- Holds the upright edge of a clear pane in the slot of an aluminium frame, without rattle or draught.
- Pane: 4 mm thick. Its edge lies 6 mm behind the slot's mouth and can move 1 mm further as it warms.
- Slot: 8.2 mm wide between lips 2.5 mm thick, then 16.5 mm wide to a depth of 7 mm, narrowing to 11 mm at 14.5 mm.
- The window is 969.35 mm high. Strips along its top and bottom run the full width and stand 1 mm into it.
- Fitted to the pane first. Pane and strip then slide into the slot together.
- Indoor air, 15 to 35 °C.
- 3,200 a year.

This is a channel of EPDM, extruded and cut to 967.35 mm, so that it just fits between the level strips.

Its groove is 4 mm wide inside but only 3 mm at the mouth. The pane spreads the mouth by 0.5 mm a side. The rubber there is 2.6 mm thick and backed by the slot's lip, so it is squeezed by 19%. That grips the glazing without glue.

The groove runs 7 mm behind the slot's mouth. With the pane's edge at 6 mm, that leaves the 1 mm it needs to grow. The back tapers from 8.2 to 7 mm, which leads the strip into the slot. Outside, a rim 11 mm wide and 1 mm thick covers the slot's edges and stops the strip from going in too far.

The part in CadQuery (millimetres):

```python
"""Leaf upright gasket."""

import cadquery as cq

OPENING = 1066.8
HEAD = 2142  # underside of the transom rail
GAP = 6.4  # at each leaf's head, foot and hinge edge
MEETING = 9.5  # leaves that swing together close up by 5.4, and hinge play and sawn lengths need the rest
BAR = 38.1
STILE = 76.2
LEAF_W, LEAF_H = (OPENING - 2 * GAP - MEETING) / 2, HEAD - 2 * GAP
LEAF_LIGHT = (LEAF_W - 2 * STILE, (LEAF_H - 2 * STILE - BAR) / 2)  # a window's clear width and height
SLOT = 8.2
LIP = 2.5
PANE = 4
BITE = 6
GROWTH = 1
RIM_W, RIM_T = 11, 1
RIM = [(RIM_T, RIM_W / 2), (0, RIM_W / 2)]
GASKET_DEPTH = 8
BARB = 0.6
SQUEEZE = 0.5


def gasket_section():
    """A channel with a tapered back, soaped for fitting; the slot's mouth is at x = 0."""
    half = [(-BITE - GROWTH, PANE / 2), (-LIP, PANE / 2), (-LIP / 2, PANE / 2 - SQUEEZE), (RIM_T, PANE / 2 - SQUEEZE),
            *RIM, (0, SLOT / 2), (-LIP, SLOT / 2), (-GASKET_DEPTH, SLOT / 2 - BARB)]
    return half + [(x, -y) for x, y in reversed(half)]


length = LEAF_LIGHT[1] - 2 * RIM_T

section = gasket_section()
gasket = cq.Workplane("XY").workplane(offset=-length / 2).polyline(section).close().extrude(length)

result = gasket
```
